A vacuum interrupter's copper stem, 26 mm across, slides 14 mm through this guide, which keeps it on its axis and from twisting a thin bellows. The datum is the end cap's outer face. The cap has a 31.5 mm hole with a neck reaching 5.2 mm inwards and a mouth rounded to 2.4 mm. A steel collar on the cap has a 43 mm hole, with its lip from 16.2 to 17 mm. The stem has two flats, 24 mm apart, and two keyways, 4 mm wide and 24 mm across their floors. Its shoulder waits 25 mm inside the cap when closed. A bracket grips loosely above the collar, 37 mm wide and 12 mm deep. Up to 30 N·m may arrive from the stem, at -25 to 105 °C. The guide is fitted last, and 30,000 are needed yearly.

Glass-filled PBT slides on copper, stays stiff at 105 °C and moulds cheaply. Moulding alone is too coarse for the bore, so it has flutes, and a broach sizes the ribs and keys between them. Eight ribs and a lip above them bear on the stem at 26.12 mm over 42 mm of length. Two keys, 3.93 mm wide, leave 0.07 mm of play.

The guide reaches 10 mm into the cap, so the stem's shoulder gets 15 mm of travel. Above the collar it is 36.6 to 36.2 mm across and 15 mm high, for the bracket.

Epoxy on spigot, mouth and foot holds it, at the angle the stem gives. Some 970 mm² at a mean radius of 17 mm put 30 N·m at 1.8 MPa. Six fingers, 1 mm thick, catch 0.5 mm under the collar's lip; bending them costs less than 1% strain. Six stiff pads between them centre the skirt.

CAD program (CadQuery, mm):

```python
"""Guide."""

import math

import cadquery as cq

BRAZE_GAP = 0.1  # on the diameter
STEM_D = 26
CAP_T = 1.2
BELLOWS_BORE = 34
FLATS = 24
KEYWAY_W = 4
COLLAR_H = 17
COLLAR_T = 0.8
COLLAR_HOLE = 43
GUIDE_D, GUIDE_H, GUIDE_R, GUIDE_MOUTH = 37, 32, 1, 27.5
GUIDE_BORE, GUIDE_LIP, GUIDE_RIBS, GUIDE_RIB_W = 29, 3, 12, 1.8
GUIDE_SPIGOT, FOOT_D, FOOT_H = 10, 41.2, 2
FINGERS, FINGER_T, FINGER_GAP, WEB_PITCH = 6, 1, 3, 5
CATCH, BARB_H, BARB_ARC, CATCH_PLAY = 0.5, 5, 18, 0.45
PLAY, KEY_PLAY = 0.12, 0.07  # of the broached bore, which shrinks in the cold, and keys, which grow in the heat
MOULD_PLAY, DRAFT = 0.25, 0.75
CUFF_SEAT_D = BELLOWS_BORE - BRAZE_GAP
CAP_HOLE = CUFF_SEAT_D - 2 * CAP_T
SEAT_D, CATCH_Z = COLLAR_HOLE - MOULD_PLAY, COLLAR_H - COLLAR_T - CATCH_PLAY
FINGER_H = COLLAR_H - FOOT_H


def keyed_bore(d, flats, key_w):
    """A circle with two flats that face along y, and two keys that reach as far in along x."""
    return (
        cq.Sketch()
        .circle(d / 2)
        .rect(2 * d, flats, mode="i")
        .rarray(flats + d, 1, 2, 1)
        .rect(d, key_w, mode="s")
    )


def guide_skirt():
    """The outline of the guide's skirt: a cone that ends in a seat in the collar's hole."""
    return (
        cq.Workplane("XZ")
        .polyline([(0, 0), (FOOT_D / 2, 0), (SEAT_D / 2, CATCH_Z), (SEAT_D / 2, COLLAR_H), (0, COLLAR_H)])
        .close()
        .revolve(360, (0, 0), (0, 1))
    )


def guide_body():
    """The guide without its bore. Its skirt is slit into fingers that snap under the collar, and stiff pads that centre it."""
    trough_r = (GUIDE_D + FOOT_D - 2 * FINGER_T) / 4
    back, tip = (SEAT_D - FINGER_T) / 2, COLLAR_HOLE / 2 + CATCH
    barb = (
        cq.Workplane("XZ")
        .polyline([(back, CATCH_Z - BARB_H), (tip, CATCH_Z), (back, CATCH_Z)])
        .close()
        .revolve(BARB_ARC, (0, 0), (0, 1))
    )
    trough = cq.Solid.makeCone(FOOT_D / 2 - FINGER_T, SEAT_D / 2 - FINGER_T, FINGER_H, cq.Vector(0, 0, FOOT_H))
    guide = (
        guide_skirt()
        .cut(trough)
        .union(cq.Workplane("XY").circle(GUIDE_D / 2).extrude(GUIDE_H, taper=DRAFT))
        .edges(">Z")
        .fillet(GUIDE_R)
        .edges(cq.selectors.BoxSelector((-1, -1, FOOT_H - 0.01), (1, 1, FOOT_H + 0.01)))
        .fillet(FINGER_T / 2)
    )

    slits = (
        cq.Workplane("XY", origin=(0, 0, FOOT_H))
        .polarArray(trough_r, 90 / FINGERS, 360, 2 * FINGERS)
        .rect(FINGER_GAP, FINGER_GAP, centered=(False, True))
        .extrude(FINGER_H, taper=-DRAFT)
    )
    guide = guide.cut(slits)

    webs = (  # webs behind the pads
        cq.Workplane("XY", origin=(trough_r, 0, FOOT_H))
        .rarray(1, WEB_PITCH, 1, 2)
        .rect(FINGER_GAP, GUIDE_RIB_W)
        .extrude(FINGER_H, taper=DRAFT)
    )
    for i in range(FINGERS):
        guide = guide.union(webs.rotate((0, 0, 0), (0, 0, 1), i * 360 / FINGERS))
    for i in range(FINGERS):
        angle = 180 / FINGERS - BARB_ARC / 2 + i * 360 / FINGERS
        guide = guide.union(barb.rotate((0, 0, 0), (0, 0, 1), angle))

    # a round spigot, bonded in the cap's neck at the angle that the stem gives it
    spigot_r = (CAP_HOLE - MOULD_PLAY) / 2
    spigot = cq.Solid.makeCone(
        spigot_r,
        spigot_r - GUIDE_SPIGOT * math.tan(math.radians(DRAFT)),
        GUIDE_SPIGOT,
        cq.Vector(0, 0, 0),
        cq.Vector(0, 0, -1),
    )
    guide = (
        guide.union(spigot)
        .edges("%CIRCLE")
        .filter(lambda e: abs(e.radius() - spigot_r) < 0.01 and abs(e.Center().z) < 0.01)
        .fillet(2 * CAP_T)
    )

    flutes = (  # flutes between the bearing ribs and keys
        cq.Sketch()
        .circle(GUIDE_BORE / 2)
        .circle(FLATS / 2 - 1, mode="s")
        .rect(GUIDE_D, KEYWAY_W + MOULD_PLAY, mode="s")
        .parray(STEM_D / 2, 0, 360, GUIDE_RIBS)
        .rect(STEM_D / 2, GUIDE_RIB_W, mode="s")
    )
    guide = guide.cut(
        cq.Workplane("XY", origin=(0, 0, -GUIDE_SPIGOT))
        .placeSketch(flutes)
        .extrude(GUIDE_SPIGOT + GUIDE_H - GUIDE_LIP, taper=DRAFT)
    )
    mouth = cq.Solid.makeCone(
        GUIDE_MOUTH / 2 - GUIDE_LIP, GUIDE_MOUTH / 2, GUIDE_LIP / 2, cq.Vector(0, 0, GUIDE_H - GUIDE_LIP / 2)
    )
    return guide.cut(mouth)


bore = (
    cq.Workplane("XY")
    .placeSketch(keyed_bore(STEM_D + PLAY, FLATS + MOULD_PLAY, KEYWAY_W - KEY_PLAY))
    .extrude(GUIDE_H, both=True)
)

result = guide_body().cut(bore)
```
